- Job: upper half of a clamp that holds a drone's arm tube between two frame plates. Each tube has two such clamps, 42 mm apart.
- Datum: the tube's axis.
- Tube: octagon 25 mm wide and 38 mm high, 7 mm bevels, corner radius 4.5 mm, wall 1 mm.
- Upper plate: its underside lies 23 mm above the axis.
- Two vertical M3 bolts, 16 mm to each side, come down through that plate into the lower half, which is tapped. They are tightened to 1.2 N m.
- At the inner clamp a vertical M3 pin on the centreline passes through plates and tube; both clamps use the same piece.
- Load: the rotors lift 130 N at 498 mm beyond the outer clamp, which pushes the tube up into this piece with 1.7 kN.
- The grip must not loosen with vibration.
- 160 a year.

The clamp has to press on the tube, not on its own other half. I mill the cap from 6061-T6 bar, 40 mm wide and 10 mm long, and end it 0.5 mm above the tube's axis. With a matching lower half, a 1 mm slit stays open and the bolts' whole pull reaches the tube.

At 1.2 N m an M3 bolt pulls about 1.2 / (0.2 x 0.003) = 2 kN. Two give 4 kN against the 1.7 kN load. Whether the tube's 1 mm wall bears that without denting is to be tested.

The recess is 0.05 mm larger than the tube all round, but set 0.05 mm lower. The roof touches first, and the bevels follow after some 0.02 mm. Above the tube 4 mm of metal remains, and more over the bevels, where the bolts bend the cap.

Bolts and pin get 3.4 mm clearance holes. Medium threadlocker in the lower half's threads keeps the bolts from shaking loose. Chamfers of 0.5 mm lead the tube in. The section is constant along the tube, so a cutter reaches all of it.

CAD program (build123d, mm):

```python
"""Root cap."""

import math
from build123d import *

M3_CLEAR = 3.4
LEAD_IN = 0.5
TUBE_W = 25
TUBE_H = 38
TUBE_BEVEL = 7
TUBE_R = 4.5
PLATE_GAP = 46
CLAMP_W, CLAMP_SLIT, CLAMP_PLAY, CLAMP_BOLT, CLAMP_R = 40, 1, 0.05, 16, 1.5
ROOT_CLAMP_L = 10


def outline(corners):
    """A face through the corners (x, y) or (x, y, radius)."""
    with BuildSketch(mode=Mode.PRIVATE) as sketch:
        turning = sum(a[0] * b[1] - b[0] * a[1] for a, b in zip(corners, [*corners[1:], corners[0]]))
        Polygon(*[c[:2] for c in corners][::1 if turning > 0 else -1], align=None)
        for x, y, radius in (c for c in corners if len(c) > 2 and c[2]):
            fillet(sketch.vertices().sort_by_distance((x, y, 0))[0], radius)
    return sketch.sketch


def both_sides(half):
    """The corners of one side, followed by their mirror images across x."""
    return [*half, *[(c[0], -c[1], *c[2:]) for c in reversed(half) if c[1]]]


def octagon(quarter, radius=0, inset=0):
    """Eight corners from the two of the first quarter, moved in by inset."""
    (ax, ay), (bx, by) = quarter
    slip = inset * math.tan(math.radians(22.5))
    a, b = (ax - slip, ay - inset), (bx - inset, by - slip)
    return outline(both_sides([(*b, radius), (*a, radius), (-a[0], a[1], radius), (-b[0], b[1], radius)]))


def tube_section(grow=0):
    """The tube's outside, narrow across x, grown all round."""
    return octagon(((TUBE_W / 2 - TUBE_BEVEL, TUBE_H / 2), (TUBE_W / 2, TUBE_H / 2 - TUBE_BEVEL)), max(TUBE_R + grow, 0.6), -grow)


def clamp_section():
    """Half a tube clamp, above the tube's middle. The slit stays open, so that the bolts' whole pull bears on the tube."""
    with BuildSketch(mode=Mode.PRIVATE) as section:
        with Locations((0, CLAMP_SLIT / 2)):
            Rectangle(CLAMP_W, (PLATE_GAP - CLAMP_SLIT) / 2, align=(Align.CENTER, Align.MIN))
        chamfer(section.vertices().group_by(Axis.Y)[-1], CLAMP_R)
        with Locations((0, -CLAMP_PLAY)):
            add(tube_section(CLAMP_PLAY), mode=Mode.SUBTRACT)
        chamfer([v for v in section.vertices().group_by(Axis.Y)[0] if abs(v.X) < TUBE_W / 2 + 1], LEAD_IN)
    return section.sketch


length = ROOT_CLAMP_L
stations = [0]
hole = M3_CLEAR

with BuildPart() as clamp:
    with BuildSketch(Plane.YZ):
        add(clamp_section())
    extrude(amount=length / 2, both=True)
    with Locations(*[(x, s * CLAMP_BOLT) for x in stations for s in (-1, 1)]):
        Hole(hole / 2)
    Hole(M3_CLEAR / 2)

result = clamp.part
```
